A gripper closes two jaws on a warm plastic sprue about 8 mm thick and pulls it from the mould. Both jaws must be the same part, 1,600 a year.

Datum is the jaw's pivot, a 5 mm pin held by two plates 20 mm apart. The gripper's centre line is 8 mm to the side, with the second pivot 8 mm beyond it. With the jaw on a sprue, a closing roller, 8 mm in diameter and 7 mm wide on a 3 mm pin, sits 22 mm above the pivot and 1.2 mm toward the centre line. It is pushed outward with up to 190 N. An opening spring of 5.4 mm outside diameter presses between the jaws, 13 mm below the pivots.

The jaw swings 12°. Open, the tips should stand about 20 mm apart, 48 mm below the pivot; shut, they should meet. The sprue must not slip under a 100 N pull, and nothing should snag in the mould.

Two teeth-lined levers do this, and the teeth decide the material. I mill the jaw from 42CrMo4 and harden it, so the points stay sharp. Strength is no issue: 100 N of grip bends the thinnest part, about 5 × 20 mm, to some 15 MPa.

The face lies 3.8 mm inside the pivot. It is parallel to the other at 8.4 mm, so the toothed length bears almost evenly on an 8 mm sprue. From there, 7° more opens the tips to 20 mm, and 5° the other way brings them together.

V-grooves across and along at 3 mm pitch, 1.4 mm deep, leave pointed teeth that resist a pull in any direction.

The jaw is 19.6 mm wide, 0.2 mm clear of each plate, which keeps it from tilting. A 7.4 mm slot in the tail takes the roller, whose pin is pressed in. A 7 mm pocket, 6 mm deep, keeps the spring in place. The back is bevelled and the tip's corners are rounded to 4 mm, so they slide off the mould's edges.

The model, in CadQuery:

```python
"""Jaw. Origin on its pivot, drawn as it holds a sprue: the toothed face is parallel to z."""

import cadquery as cq

PIN_UNDER = 0.02
JAW_W = 19.6
JAW_L = 48
JAW_TAIL = (-1.2, 22)
JAW_PIN = 5
JAW_HUB = 13
JAW_TIP, JAW_TIP_R, JAW_KNEE, JAW_BEVEL = 4.5, 4, (5.5, -16), 2  # its back rises from the tip to the knee, between two bevels
JAW_FACE = -3.8
JAW_BACK = -5.5
ROLLER_D = 8
ROLLER_W = 7
ROLLER_PIN = 3
JAW_SPRING_Z, JAW_SPRING_D, JAW_SPRING_DEEP = -13, 6, 6
TOOTH_PITCH, JAW_TOOTH, JAW_RELIEF, ROLLER_SLOT = 3, 1.4, (2.8, -24), ROLLER_W + 0.4
JAW_TEETH, JAW_FURROWS = [TOOTH_PITCH * (k + 0.5) - JAW_L for k in range(6)], [TOOTH_PITCH * (k - 2.5) for k in range(6)]  # grooves across and along leave pointed teeth


def outline(points):
    """A polygon with rounded corners; a third number of a point is its own radius."""
    corners = [p[:2] for p in points]
    sketch = cq.Sketch().polygon([*corners, corners[0]])
    for px, py, r in points:
        if r:
            sketch = sketch.reset().vertices(cq.selectors.NearestToPointSelector((px, py, 0))).fillet(r)
    return sketch.reset()


JAW_RIDGE = [(JAW_FACE + JAW_TIP + k * (JAW_KNEE[0] - JAW_FACE - JAW_TIP), k * (JAW_KNEE[1] + JAW_L) - JAW_L) for k in (-0.1, 0.9)]  # the ends (y, z) of the bevels

(y, z), face, ear, relief = JAW_TAIL, JAW_FACE, ROLLER_D / 2 - 0.4, JAW_RELIEF
shape = [(face, -JAW_L, 0), (face + JAW_TIP, -JAW_L, 2), (*JAW_KNEE, 20), (JAW_HUB / 2, -2, 6), (y + ear, z + ear, ear - 0.2), (y - ear, z + ear, ear - 0.2),
         (y - ear, 9, 6), (JAW_BACK, 2, 5), (JAW_BACK, -18, 2), (face + relief[0], relief[1], 5.2), (face, JAW_TEETH[-1] + TOOTH_PITCH / 2, 0)]
part = cq.Workplane("YZ").placeSketch(outline(shape)).extrude(JAW_W / 2, both=True)
part = part.intersect(
    cq.Workplane("XY", origin=(0, 0, -JAW_L))
    .box(JAW_W, 2 * JAW_HUB, JAW_L + 2 * z, centered=(True, True, False))
    .edges("|Y and <Z")
    .fillet(JAW_TIP_R)
)

for side in (-1, 1):
    start, end = (cq.Vector(side * JAW_W / 2, *p) for p in JAW_RIDGE)
    bevel = (
        cq.Workplane(cq.Plane(start, xDir=(-side, 0, 0), normal=end - start))
        .polyline([(0, -JAW_BEVEL), (JAW_BEVEL, 0), (0, JAW_BEVEL)])
        .close()
        .extrude((end - start).Length)
    )
    bevel_end = cq.Solid.makeCone(JAW_BEVEL, 0, JAW_BEVEL).moved(cq.Plane(end, xDir=(0, 1, 0), normal=(-side, 0, 0)).location)
    part = part.cut(bevel).cut(cq.Workplane(obj=bevel_end))

part = (
    part
    .cut(cq.Workplane("XY", origin=(0, 0, z - ROLLER_D / 2 - 1)).box(ROLLER_SLOT, 40, ROLLER_D / 2 + 11, centered=(True, True, False)))
    .cut(cq.Workplane("YZ").circle((JAW_PIN + 0.03) / 2).extrude(JAW_W / 2, both=True))
    .cut(cq.Workplane("YZ").center(y, z).circle((ROLLER_PIN - PIN_UNDER) / 2).extrude(JAW_W / 2, both=True))
    .cut(cq.Workplane("XZ", origin=(0, JAW_BACK, JAW_SPRING_Z)).circle((JAW_SPRING_D + 1) / 2).extrude(-JAW_SPRING_DEEP))
)

for at_z in JAW_TEETH:
    part = part.cut(
        cq.Workplane("YZ")
        .polyline([(face, at_z - JAW_TOOTH), (face + JAW_TOOTH, at_z), (face, at_z + JAW_TOOTH)])
        .close()
        .extrude(JAW_W / 2, both=True)
    )
for x in JAW_FURROWS:
    part = part.cut(
        cq.Workplane("XY", origin=(0, 0, -JAW_L))
        .polyline([(x - JAW_TOOTH, face), (x, face + JAW_TOOTH), (x + JAW_TOOTH, face)])
        .close()
        .extrude(JAW_L + relief[1])
    )

result = part
```
